This is the upper skin of a welded outdoor robot hull. Datum: hull centre at ground level, x rearward, z up, mm.
- Follow the side walls (1.5 thick, 505 apart outside) through (x, z) = (-450, 434), (-396, 455), (425, 455), (505, 440); ahead of that, narrow to a nose 280 wide at (-480, 423).
- Carry a welded frame, 704 x 390 inside, centred at x = 13. The drive units, battery and electronics are fitted through it, and it brings down 1000 N of deck load. Gussets from the walls support its long sides at x = -275, 13 and 301.
- On the rear slope, carry a 60 x 216 control panel centred at (469, 119), with six M4 screws at ±23 along the slope and 0, ±100 across. Its devices fill 27 x 168 behind it. The joint must seal.
- One more M4 thread at (460, -211).
- Yearly need: 200.

Three faces are wanted: a brow falling to the nose, a level top and a rear ledge sloping at 10.6 degrees. One laser-cut blank of 1.2 mm DC01 with two bends gives all three without a cross seam.

The opening is 704 x 390 mm, flush with the frame. It leaves 56 mm of sheet on each long side. That strip is thin for the deck's load, so it relies on the gussets and on the frame welded round its edge.

The control panel's window is 29 x 178 mm. It clears the devices by 1 mm on each side, and keeps a land of 15.5 mm along the long edges and 19 mm at the ends for a gasket.

Sheet this thin holds no useful M4 thread, so seven 5.4 mm holes take pressed-in nuts from below.

The part in build123d (millimetres):

```python
"""Top panel."""

import math
from build123d import *

SHEET = 1.5
SKIN = 1.2
HALF_W = 505 / 2
FLOOR_Z, TOP_Z = 150, 455
NOSE_X, NOSE_HALF_W, CHEEK_X = -480, 140, -450
NOSE_TOP_Z, CHIN_Z = 423, 254
BROW_X, LEDGE_X = -396, 425  # ends of the level top
TAIL_X, TAIL_TOP_Z, TAIL_LOW_Z = 505, 440, 281
FLOOR_FRONT_X, FLOOR_REAR_X = -416, 430
CHEEK_TOP_Z = TOP_Z + (NOSE_TOP_Z - TOP_Z) * (CHEEK_X - BROW_X) / (NOSE_X - BROW_X)
CHEEK_LOW_Z = FLOOR_Z + (CHIN_Z - FLOOR_Z) * (CHEEK_X - FLOOR_FRONT_X) / (NOSE_X - FLOOR_FRONT_X)
LEDGE_ANGLE = math.degrees(math.atan2(TOP_Z - TAIL_TOP_Z, TAIL_X - LEDGE_X))
LEDGE_HOLE = (460, -211)
DECK_X = 13
DECK_L = 782
DECK_W = 452
DECK_END_EDGE = 23
DECK_SIDE_EDGE = 15  # from the deck's long edge to its screws
COAMING_NUT = 16
OPENING_L, OPENING_W = DECK_L - 2 * (DECK_END_EDGE + COAMING_NUT), DECK_W - 2 * (DECK_SIDE_EDGE + COAMING_NUT)
PANEL_AT = (469, 119)
PANEL_WINDOW = (29, 178)
PANEL_SCREWS = [(x, y) for x in (-23, 23) for y in (-100, 0, 100)]
CLINCH = {4: (5.4, 7.9, 2), 6: (8.7, 11, 4)}  # shank, body, height


def ledge_plane(x, y):
    return Plane(Location((x, y, TOP_Z - (x - LEDGE_X) * math.tan(math.radians(LEDGE_ANGLE))), (0, LEDGE_ANGLE, 0)))


def edges_of(face):
    return list(zip(face, face[1:] + face[:1]))


def normal_of(face):
    return sum((a.cross(b) for a, b in edges_of(face)), Vector()).normalized()


def shared_edge(face, other):
    """Index of the edge that face shares with other, the way from it into other, and the angle between the two."""
    for i, (a, b) in enumerate(edges_of(face)):
        for c, d in edges_of(other):
            if min((a - c).length + (b - d).length, (a - d).length + (b - c).length) < 1e-5:
                onward = normal_of(other).cross(d - c).normalized()
                return i, onward, math.radians(normal_of(face).cross(b - a).get_angle(onward))


def sheet_metal(faces, outward, t, butts=(), stands_on=()):
    """A base flange and its edge flanges, each given by its sharp corners on the sheet's outward face, with bends of radius t.

    A flange hangs on the first face that shares an edge with it; other shared edges are closed corners.
    Edges are set back where the sheet butts against a neighbour's edge, given as (face, thickness), or stands on a wall.
    """
    faces, stands_on = ([[Vector(p) for p in face] for face in group] for group in (faces, stands_on))
    if normal_of(faces[0]).dot(Vector(outward)) < 0:
        faces[0].reverse()
    setback, bends = {}, []
    for k, face in enumerate(faces[1:], 1):
        parent, *corners = [j for j in range(k) if shared_edge(faces[j], face)]
        i, onward, angle = shared_edge(faces[parent], face)
        if (face[shared_edge(face, faces[parent])[0]] - faces[parent][i]).length < 1e-5:
            face.reverse()
        outside = onward.dot(normal_of(faces[parent])) < 0
        own = shared_edge(face, faces[parent])[0]
        setback[parent, i] = setback[k, own] = (2 * t if outside else t) / math.tan(angle / 2)
        bends.append((parent, i, k, own, outside, 180 - math.degrees(angle)))
        for j in corners:
            for one, other in ((j, k), (k, j)):
                edge, _, angle = shared_edge(faces[one], faces[other])
                setback[one, edge] = t / math.tan(angle / 2) + 0.2
    flats = []
    for k, face in enumerate(faces):
        for other, thick in butts:
            for i, _, angle in filter(None, [shared_edge(face, [Vector(p) for p in other])]):
                setback[k, i] = thick * math.sin(angle) if angle > math.pi / 2 else (thick + t * math.cos(angle)) / math.sin(angle)
        for i, _, angle in filter(None, (shared_edge(face, other) for other in stands_on)):
            setback[k, i] = max(t / math.tan(angle), 0)
        inward = [normal_of(face).cross(b - a).normalized() for a, b in edges_of(face)]
        flat = []
        for i, corner in enumerate(face):
            (u, du), (v, dv) = ((inward[j], setback.get((k, j), 0)) for j in ((i - 1) % len(face), i))
            lean = u.dot(v)
            flat.append(corner + (u * (du - lean * dv) + v * (dv - lean * du)) / (1 - lean**2))
        flats.append(flat)
    solids = [Solid.extrude(Face(Wire.make_polygon(flat)), normal_of(flat) * -t) for flat in flats]
    bent = {(b[0], b[1]) for b in bends}
    for parent, i, k, own, outside, angle in bends:
        (a, b), (c, d), up = edges_of(flats[parent])[i], edges_of(flats[k])[own], normal_of(flats[parent])
        along, count = (b - a).normalized(), len(flats[parent])
        first, last = (t * ((parent, j % count) in bent) for j in (i - 1, i + 1))  # corner reliefs
        p, q = a + along * max(first, (d - a).dot(along)), a + along * min((b - a).length - last, (c - a).dot(along))
        axis = Axis(p - up * 2 * t, along) if outside else Axis(p + up * t, -along)
        solids.append(Solid.revolve(Face(Wire.make_polygon([p, q, q - up * t, p - up * t])), angle, axis))
    return solids[0].fuse(*solids[1:]).clean() if bends else solids[0]


def across(a, b, y0, y1):
    """A face that spans from y0 to y1 between two (x, z) points."""
    return [(a[0], y0, a[1]), (b[0], y0, b[1]), (b[0], y1, b[1]), (a[0], y1, a[1])]


SIDE_OUTLINE = [(CHEEK_X, CHEEK_TOP_Z), (BROW_X, TOP_Z), (LEDGE_X, TOP_Z), (TAIL_X, TAIL_TOP_Z), (TAIL_X, TAIL_LOW_Z), (FLOOR_REAR_X, FLOOR_Z), (FLOOR_FRONT_X, FLOOR_Z), (CHEEK_X, CHEEK_LOW_Z)]
SIDE_BUTTS = [([(x, s * HALF_W, z) for x, z in SIDE_OUTLINE], SHEET) for s in (-1, 1)]
LEVEL_TOP, LEDGE, TAIL, REAR_UNDERCUT, FLOOR = (across(a, b, -HALF_W, HALF_W) for a, b in zip(SIDE_OUTLINE[1:6], SIDE_OUTLINE[2:7]))
BROW, CHIN = (
    [(x, -HALF_W, z), (CHEEK_X, -HALF_W, cheek_z), (NOSE_X, -NOSE_HALF_W, nose_z), (NOSE_X, NOSE_HALF_W, nose_z), (CHEEK_X, HALF_W, cheek_z), (x, HALF_W, z)]
    for x, z, cheek_z, nose_z in ((BROW_X, TOP_Z, CHEEK_TOP_Z, NOSE_TOP_Z), (FLOOR_FRONT_X, FLOOR_Z, CHEEK_LOW_Z, CHIN_Z))
)

with BuildPart() as top:
    add(sheet_metal([LEVEL_TOP, BROW, LEDGE], (0, 0, 1), SKIN, butts=SIDE_BUTTS))
    with BuildSketch(Plane((DECK_X, 0, TOP_Z))):
        RectangleRounded(OPENING_L, OPENING_W, 2)
    with BuildSketch(ledge_plane(*PANEL_AT)):
        RectangleRounded(*PANEL_WINDOW, 3)
        with Locations(*PANEL_SCREWS):
            Circle(CLINCH[4][0] / 2)
    with BuildSketch(ledge_plane(*LEDGE_HOLE)):
        Circle(CLINCH[4][0] / 2)
    extrude(amount=-SKIN, mode=Mode.SUBTRACT)

result = top.part
```
